A blue corner light tells people near a warehouse vehicle what it is doing. This part closes the light's window, spreads the light of several LEDs into an even glow, and carries their circuit board. The window is an eye shape, about 146 long and 38 high, in a 3 mm plastic wall curved to a radius of about 492. The board is 100 x 44, and its face stands 25 behind the wall's outer surface. From the board's middle, the window reaches 10 down and 28 up, and, seen from outside, 75.5 to the left and 70.5 to the right, and the board's two screw holes lie 30 to each side and 17 down. Shelves and people brush past the wall. Output is 600 a year.

I mould it in diffusing polycarbonate, which stands knocks and lets one piece be both lens and board carrier. Face, sides and rim are 2.2 thick.

The face fills the window with a gap of 0.5 to 0.7 and lies 0.3 below the outer surface, so whatever brushes past meets the wall first. Behind the window a rim 5 wide is glued to the wall's back.

The board's screw holes lie below the window, so the rim has two ears there, each with a boss reaching back to the board. The bosses are 6 across at the board, grow towards the rim, and take 2.9 mm tapping screws. About 20 mm between LEDs and lens lets the separate points blend. The mould parts at the rim's back edge, and the bosses taper so that they release. Straight sides would drag in the mould, so the lens's sides, the pocket behind its face and the rim's edge have 1 degree of draft. The wall's curve spreads the sides over 9 of the mould's travel, so the draft widens the gap by 0.16 from the lens's ends to its middle.

Polycarbonate cracks from sharp inside corners. The corner behind the face, the bosses' feet and the corners where the ears leave the rim therefore have a radius of 1. To make room for it, the pocket is rounder at the eye's pointed end, where the side is 3.6 thick. The corner in front of the rim and the floors of the screw holes have a radius of 0.5. With a gap of 0.3 the one in front of the rim would ride on the window's back edge; the gap of at least 0.5 clears it.

The model, in CadQuery:

```python
"""Left lens. Seen from outside, x runs to the right along the wall, y up and z outward.
The origin is on the vehicle's upright axis, at the floor: the board's middle is at x = -5, y = 204, its face at z = 467, and the wall's outer surface at z = 492."""

from math import cos, radians, sin, tan
import cadquery as cq

HALF_W, HALF_L, SPIN_R, SIDE_BLEND, END_BLEND = 394, 487, 503, 170, 200
WALL = 3
MOULD_WALL = 2.2
MOULD_DRAFT = 1.5
SKIN_DRAFT, INSIDE_R, RIM_R = 1, 1, 0.5  # on the sides and the rim's edge; in the inside corners, and in front of the rim
DRAFT_IN = 0.4  # off the eye's outlines at the wall's outer surface, from where the draft widens them to the back
FASCIA_INSET = 11
CORNER_ANGLE = 54
EYE, EYE_BLENDS = [(-72, 208), (-42, 228), (20, 232), (84, 230), (52, 194), (-36, 197)], (5, 50, 100, 3, 12, 60)  # along the corner, height
POCKET_BLENDS = (5, 50, 100, 4, 12, 60)  # rounder at the pointed end, so that INSIDE_R fits there
LENS_RIM = 5
CONTROL_FLOOR = SPIN_R - FASCIA_INSET - 27
LIGHT_BOARD_AT = (5, 204, SPIN_R - FASCIA_INSET - 25)
LIGHT_HOLES = [(-30, -17), (30, -17)]
RIM_INSET = FASCIA_INSET + WALL
DISC_TOP = 300
CORNER = cq.Plane(
    origin=(0, 0, 0),
    xDir=(sin(radians(CORNER_ANGLE)), -cos(radians(CORNER_ANGLE)), 0),
    normal=(-cos(radians(CORNER_ANGLE)), -sin(radians(CORNER_ANGLE)), 0),
)


def rounded(points, radii):
    """A polygon with a radius at each corner."""
    s = cq.Sketch().polygon([*points[::-1], points[-1]])
    for (x, y), r in zip(points, radii):
        s = s.vertices(cq.selectors.NearestToPointSelector((x, y, 0))).fillet(r).reset()
    return s


def plan(inset=0):
    """The body from above: flat sides and ends, corners on the spin circle."""
    return (
        cq.Sketch()
        .circle(SPIN_R - inset)
        .rect(2 * (HALF_W - inset), 2 * (HALF_L - inset), mode="i")
        .vertices(">X or <X")
        .fillet(SIDE_BLEND - inset)
        .reset()
        .vertices(">Y or <Y")
        .fillet(END_BLEND - inset)
        .reset()
    )


def drum(inset):
    return cq.Workplane("XY").placeSketch(plan(inset)).extrude(DISC_TOP)


def eye(grow, blends=EYE_BLENDS):
    return rounded(EYE, blends).wires().val().offset2D(grow)[0]


def behind(inset):
    """All that lies behind a parallel of the corner's wall, seen from the corner."""
    return cq.Workplane(obj=drum(inset).val().moved(cq.Location(CORNER).inverse))


def new_edges(body, *parts):
    """The body's edges where its parts cross, which none of the parts had."""
    old = cq.Compound.makeCompound([e for part in parts for e in part.edges().vals()])
    return body.edges().filter(
        lambda e: cq.Vertex.makeVertex(*e.positionAt(0.5).toTuple()).distance(old) > 0.01
    )


def corner_skin(outline, outer, inner, front_r=0):
    """The outline holds at the wall's outer surface, and widens from there to the back."""
    back = outline.offset2D(27 * tan(radians(SKIN_DRAFT)), "intersection")[0]
    block = cq.Workplane(
        obj=cq.Solid.makeLoft(
            [
                outline.moved(cq.Location(cq.Vector(0, 0, CONTROL_FLOOR + 27))),
                back.moved(cq.Location(cq.Vector(0, 0, CONTROL_FLOOR))),
            ]
        )
    )
    front = behind(outer)
    skin = block.intersect(front)
    if front_r:
        skin = new_edges(skin, block, front).fillet(front_r)
    return skin.cut(behind(inner))


LIGHT_BOSSES = [(LIGHT_BOARD_AT[0] + x, LIGHT_BOARD_AT[1] + y) for x, y in LIGHT_HOLES]


def make_right_lens():
    ears = (
        cq.Workplane("XY")
        .pushPoints([(x, y + 3) for x, y in LIGHT_BOSSES])
        .rect(14, 18)
        .extrude(-1)
        .edges("|Z")
        .fillet(5)
    )
    # Where the ears leave the rim; the draft takes up to 0.1 off this radius
    rim = (
        cq.Workplane(obj=eye(LENS_RIM - DRAFT_IN))
        .toPending()
        .extrude(-1, combine=False)
        .union(ears)
        .edges("|Z")
        .edges(cq.selectors.BoxSelector((LIGHT_BOSSES[0][0] - 8, 188, -1), (LIGHT_BOSSES[1][0] + 8, 194, 0)))
        .fillet(INSIDE_R + 0.1)
        .faces(">Z")
        .wires()
        .val()
    )
    board = cq.Workplane("XY", origin=(0, 0, LIGHT_BOARD_AT[2]))
    # a screw's hole, with a rounded floor
    pins = (
        board.pushPoints(LIGHT_BOSSES)
        .circle(2.5 / 2)
        .extrude(18, taper=MOULD_DRAFT / 2.5)
        .faces(">Z")
        .edges()
        .fillet(RIM_R)
    )
    bosses = (
        cq.Workplane("XY", origin=(0, 0, LIGHT_BOARD_AT[2]))
        .pushPoints(LIGHT_BOSSES)
        .circle(6 / 2)
        .extrude(30, taper=-MOULD_DRAFT / 2)
        .intersect(behind(RIM_INSET + 1))
    )
    flange = corner_skin(rim, RIM_INSET, RIM_INSET + MOULD_WALL)
    base = new_edges(bosses.union(flange), bosses, flange).fillet(INSIDE_R)  # the bosses' feet
    window = corner_skin(eye(-DRAFT_IN), FASCIA_INSET + 0.3, RIM_INSET + 1)
    lens = new_edges(base.union(window), base, window).fillet(RIM_R)  # in front of the rim
    pocket = corner_skin(
        eye(-DRAFT_IN - MOULD_WALL, POCKET_BLENDS), FASCIA_INSET + 0.3 + MOULD_WALL, RIM_INSET + 5, INSIDE_R
    )
    return lens.cut(pocket).cut(pins)


result = make_right_lens().mirror("YZ")
```
